- A recessed band that closes the gap between a cabinet's lower skirt and the door above it, along the front and round the left corner.
- Datum: the skirt's top front left corner; x to the right, y to the rear, z up.
- Skirt: flat top at z = 0, on which the band stands.
- Light strip: lies on the skirt's top along both outer edges, 8 mm deep and 14 mm high. Its lead passes back through the band at x = 350, z = 7, in a grommet for a 6 mm hole.
- Door: lower edge at z = 41; it swings and must not rub.
- Cabinet frame: front face at y = 85.
- The next band, on the right, starts at x = 501.
- Lamp leads rise through the skirt at y = 40 and must be hidden.
- No load but a knock from a shoe. Indoors.
- 200 a year.

This is a cover, so thin sheet is enough: 1.5 mm DC01, laser cut, folded once and powder coated after it is welded to the skirt.

The outside faces stand 12 mm behind the skirt's. That leaves 4 mm behind the 8 mm light strip, and the band still hides the leads that rise at y = 40. One L-shaped piece, 487 mm along the front and 71 mm along the side, turns the corner without a seam where people look.

It is 39 mm high, which leaves 2 mm under the door. It also stops 2 mm short of the cabinet frame and of the next band, so weld distortion and coating don't make them touch. The bend's inside radius equals the sheet's thickness. The only hole is the 6 mm one for the light's lead.

The part in CadQuery (millimetres):

```python
"""Blue neck. Here z = 0 is the floor, and the skirt's top lies at z = 356."""

import cadquery as cq

SHEET = 1.5  # doors, liners and trim
FRONT = 85
SPLIT = 500  # middle of the gap between this band and the next
NECK_HOLE = 6
DOOR_SILL = 397
DOOR_GAP = 2
WAIST = 356
WAIST_LIGHT_H = 14
WHEELS = [(290, 153), (900, 153)]
NECK_SET = 12

LEFT_SKIRT = (0, SPLIT - DOOR_GAP / 2)
WAIST_LEADS = [(x + 60, WAIST + WAIST_LIGHT_H / 2) for x, _ in WHEELS]

k = 0
height = DOOR_SILL - DOOR_GAP - WAIST
inner = NECK_SET + SHEET
path = [(NECK_SET, FRONT - DOOR_GAP), (NECK_SET, NECK_SET), (LEFT_SKIRT[1], NECK_SET)]

# A bend's inside radius is the thickness
neck = (
    cq.Workplane("XY", origin=(0, 0, WAIST))
    .polyline(path + [(LEFT_SKIRT[1], inner), (inner, inner), (inner, FRONT - DOOR_GAP)])
    .close()
    .extrude(height)
    .edges("|Z")
    .edges(cq.selectors.NearestToPointSelector((NECK_SET, NECK_SET, WAIST + height / 2)))
    .fillet(2 * SHEET)
    .edges("|Z")
    .edges(cq.selectors.NearestToPointSelector((inner, inner, WAIST + height / 2)))
    .fillet(SHEET)
)

lead_hole = (
    cq.Workplane("XZ", origin=(0, NECK_SET, 0))
    .pushPoints([WAIST_LEADS[k]])
    .circle(NECK_HOLE / 2)
    .extrude(4, both=True)
)

result = neck.cut(lead_hole)
```
